When a robot cart drives up to its wall charger, two of these touch the charger's contacts and take 25 A at up to 29.4 V. Each is mounted on the front face of an insulating block, over a 10 mm hole that holds a conducting sleeve flush with that face, its end a ring 9.1 mm across with a 6.6 mm bore; an M6 screw comes through the sleeve from behind and reaches 7.4 mm past the face. The two sit 40 mm apart, one above the other, each in a 35 mm hole of a plastic cover whose outer face lies up to 18.5 mm in front of the block, and they must stand at least 1 mm proud of it. They meet the charger many times a day in dry indoor air; 1,000 are needed a year.

Current and wear both ask for a solid piece of metal, so the pad is turned from copper bar and plated with 8 µm of nickel against tarnish.

It is 31.75 mm in diameter. That is 3.25 mm less than the cover's hole, and leaves 8.25 mm between the two pads. At 20 mm long it stands 1.5 mm proud where the cover reaches furthest. A 1.5 mm chamfer on the front edge lets the charger's contact slide on if the cart arrives slightly off.

The M6 thread is blind and cut from behind, 9.5 mm deep for the screw's 7.4 mm, so the front face stays whole. The screw pulls the back face onto the sleeve's end. That ring has about 31 mm² of contact, or 0.8 A/mm² at 25 A.

The part in CadQuery (millimetres):

```python
"""Charging pad."""

import cadquery as cq

PITCH = {3: 0.5, 4: 0.7, 5: 0.8, 6: 1, 8: 1.25, 10: 1.5}
TAP_DRILL = {3: 2.5, 4: 3.3, 5: 4.2, 6: 5, 8: 6.8, 10: 8.5}
PAD_D = 31.75
PAD_T = 20


def tapped_end(d, depth):
    """A blind thread that starts on the XY plane and runs up along Z, with the tap drill's room above it."""
    core, extra = TAP_DRILL[d], 3 * PITCH[d]
    hole = [(0, 0), (d / 2, 0), (d / 2, depth), (core / 2, depth), (core / 2, depth + extra), (0, depth + extra + 0.3 * core)]
    return cq.Workplane("XZ").polyline(hole).close().revolve(360, (0, 0), (0, 1))


PAD_THREAD, PAD_CHAMFER = 9.5, 1.5

result = (
    cq.Workplane("XY")
    .circle(PAD_D / 2)
    .extrude(PAD_T)
    .faces(">Z")
    .edges()
    .chamfer(PAD_CHAMFER)
    .cut(tapped_end(6, PAD_THREAD))
)
```
